A brushed motor drives a gear train through this pinion. The motor's face is z = 0. Its plain round shaft is 2.3 mm across and ends at 5.6; a boss 1.8 mm high surrounds it at the face.

The mating wheel is brass, with 83 teeth, module 0.3, 20° and a shift of -0.5. Its axis is 15 mm away, and it lies between z = 3.45 and 4.95, floating 0.2 endwise. The motor is fitted with its pinion already on, up through a hole that narrows from 6.5 to 6.37 mm.

Stall torque is 38 mN m, in both directions, and the speed goes up to 10,300 rpm. It is greased once. 10,000 are needed each year, fitted by hand press.

The centres allow 2 x 15 / 0.3 = 100 teeth, so the pinion has 17. A shift of +0.5 answers the wheel's -0.5 and thickens the roots. The tips measure 6.0 mm and pass through the hole with the motor.

The tooth load is 0.038 / 0.00255 = 15 N on 1.5 mm of face, about 100 MPa at the root with a form factor of 3. Brass C360 carries that, and needs no hardening. The blank is turned and reamed in one chucking, so the bore runs true with the outside, and then hobbed.

The bore is 2.28 mm, a 0.02 mm press on the plain shaft, with a chamfer at the end that goes on first. Between bore and tooth root there is 1.15 mm of brass to hold the press.

The pinion is 3 mm long and ends level with the shaft. It spans z = 2.6 to 5.6, which clears the boss and covers the wheel wherever it floats.

CAD program (CadQuery, mm):

```python
"""Motor pinion. Here z = 0 is its end towards the motor, which sits 2.6 above the motor's face."""

import math
import cadquery as cq

MODULE = 0.3
TEETH = 17
SHIFT = 0.5
FACE = 3
BACKLASH = 0.03
SINK = 0.03
PRESSURE = 20
BORE_CHAMFER = 0.15
MOTOR_PINION_BORE = 2.28

tip_d = MODULE * (TEETH + 2 + 2 * SHIFT)
root_d = tip_d - 4.5 * MODULE - 2 * SINK


def polar(radius, angle):
    return radius * math.cos(angle), radius * math.sin(angle)


def gear_outline():
    """Involute teeth, the first on +x."""
    pressure = math.radians(PRESSURE)
    pitch_r = MODULE * TEETH / 2
    base_r, root_r, tip_r = pitch_r * math.cos(pressure), root_d / 2, tip_d / 2
    thickness = MODULE * (math.pi / 2 + 2 * SHIFT * math.tan(pressure)) - BACKLASH
    start_r, step = max(base_r, root_r), 2 * math.pi / TEETH

    def half_angle(r):
        roll = math.acos(min(base_r / r, 1))
        return thickness / (2 * pitch_r) + math.tan(pressure) - pressure - math.tan(roll) + roll

    radii = [start_r + (tip_r - start_r) * (k / 4) ** 1.5 for k in range(5)]
    foot = half_angle(start_r)
    outline = cq.Workplane("XY").moveTo(*polar(root_r, -foot))
    for k in range(TEETH):
        a = k * step
        rising = [polar(r, a - half_angle(r)) for r in radii]
        falling = [polar(r, a + half_angle(r)) for r in reversed(radii)]
        outline = (
            outline.lineTo(*rising[0])
            .spline(rising[1:], includeCurrent=True)
            .threePointArc(polar(tip_r, a), falling[0])
            .spline(falling[1:], includeCurrent=True)
            .lineTo(*polar(root_r, a + foot))
            .threePointArc(polar(root_r, a + step / 2), polar(root_r, a + step - foot))
        )
    return outline.close()


pinion = (
    gear_outline()
    .extrude(FACE)
    .faces(">Z")
    .workplane(origin=(0, 0, 0))
    .hole(MOTOR_PINION_BORE)
    .faces("<Z")
    .edges(cq.selectors.RadiusNthSelector(0))
    .chamfer(BORE_CHAMFER)
)

result = pinion
```
